We need the part that joins a small DC motor to its planetary gearhead, 20,000 a year. Take the motor's front face as datum and measure forward.

- Motor: a 9.96 mm pilot, 1.5 mm high, and three M2 threads on a 17 mm circle. They are 4.5 mm deep, with the winding close behind.
- Gearhead barrel: 26 mm outside, its end 2.5 mm from the datum. Inside it has an M24.5 × 0.5 thread for 2.7 mm, then a 24 mm pilot bore to 3.6 mm depth.
- A thin thrust washer, 21.4 × 9.4 mm, needs backing at 6.0 mm.
- The motor's 9 mm pinion passes through the middle.

The motor weighs 115 g and reacts 0.05 N m. Tightening the barrel thread pulls with about 2 kN. Pinion and gears must stay concentric, and the motor must be exchangeable.

Everything here hangs on concentricity, so I turn the part from 6061-T6 and cut spigot and motor bore in one chucking.

The spigot has an M24.5 × 0.5 thread, but a thread centres poorly. Its last millimetre is therefore a plain 23.96 mm pilot for the barrel's 24 mm bore. A 0.9 mm undercut lets the 26 mm rim seat squarely. The rim is 2.5 mm long and the whole part 6 mm, so the front face backs the washer.

A 10 mm through bore takes the motor's pilot and clears the pinion by 0.5 mm all round.

Three M2 cap screws go in from the gear side. Their 4.2 mm counterbores are 4 mm deep, which sinks the heads below the washer and leaves 2 mm under them. An M2 × 6 screw then enters the motor by 4 mm and stops 0.5 mm short of the thread's end. The counterbores leave 1.3 mm to the undercut and 1.4 mm to the bore.

The part in FreeCAD (millimetres):

```python
"""Motor adapter. z = 0 lies in the front face, which backs the washer; z points to the motor, whose face (the brief's datum) lies at z = 6."""

import FreeCAD as App
import Part
from FreeCAD import Vector

GEARHEAD_D = 26
ADAPTER_RIM = 2.5
LEAD_IN, EDGE_BREAK = 0.3, 0.15
SPIGOT_D = 24
SPIGOT_L = 3.5
SPIGOT_PILOT = 1
BARREL_THREAD = 24.5
UNDERCUT_D = 23.8
UNDERCUT_W = 0.9
GLUE_PLAY = 0.04
SCREWS = 3
SCREW_CIRCLE = 17
SCREW_CLEAR = 2.2
COUNTERBORE_D = 4.2
COUNTERBORE = 4
ADAPTER_L = ADAPTER_RIM + SPIGOT_L
MOTOR_PILOT_D = 10


def rod(d, start, end, x=0):
    """A round feature on z."""
    return Part.makeCylinder(d / 2, end - start, Vector(x, 0, start))


def rims(part, *places):
    """The circular edges about z at these (diameter, z)."""
    return [e for e in part.Edges if isinstance(e.Curve, Part.Circle) for d, z in places
            if abs(e.Curve.Radius - d / 2) < 1e-4 and (e.Curve.Center - Vector(0, 0, z)).Length < 1e-4]


def spigot(shoulder, way):
    """The threaded spigot: undercut, thread and pilot, from the shoulder toward +z (1) or -z (-1)."""
    pilot, thread = (SPIGOT_D - GLUE_PLAY) / 2, BARREL_THREAD / 2
    corners = [(0, 0), (UNDERCUT_D / 2, 0), (UNDERCUT_D / 2, UNDERCUT_W), (thread, UNDERCUT_W), (thread, SPIGOT_L - SPIGOT_PILOT - (thread - pilot)),
               (pilot, SPIGOT_L - SPIGOT_PILOT), (pilot, SPIGOT_L - LEAD_IN), (pilot - LEAD_IN, SPIGOT_L), (0, SPIGOT_L)]
    points = [Vector(r, 0, shoulder + way * z) for r, z in corners]
    section = Part.Face(Part.makePolygon(points + points[:1]))
    return section.revolve(Vector(0, 0, 0), Vector(0, 0, 1), 360)


adapter = rod(GEARHEAD_D, SPIGOT_L, ADAPTER_L)
adapter = adapter.fuse(spigot(SPIGOT_L, -1)).removeSplitter()
adapter = adapter.cut(rod(MOTOR_PILOT_D, -1, ADAPTER_L + 1))
adapter = adapter.makeChamfer(LEAD_IN, rims(adapter, (MOTOR_PILOT_D, ADAPTER_L)))
adapter = adapter.makeChamfer(EDGE_BREAK, rims(adapter, (GEARHEAD_D, SPIGOT_L), (GEARHEAD_D, ADAPTER_L)))

screw = rod(COUNTERBORE_D, -1, COUNTERBORE, SCREW_CIRCLE / 2).fuse(rod(SCREW_CLEAR, 0, ADAPTER_L + 1, SCREW_CIRCLE / 2))
for i in range(SCREWS):
    adapter = adapter.cut(screw.rotated(Vector(0, 0, 0), Vector(0, 0, 1), i * 360 / SCREWS))

result = adapter
Part.show(result)
```
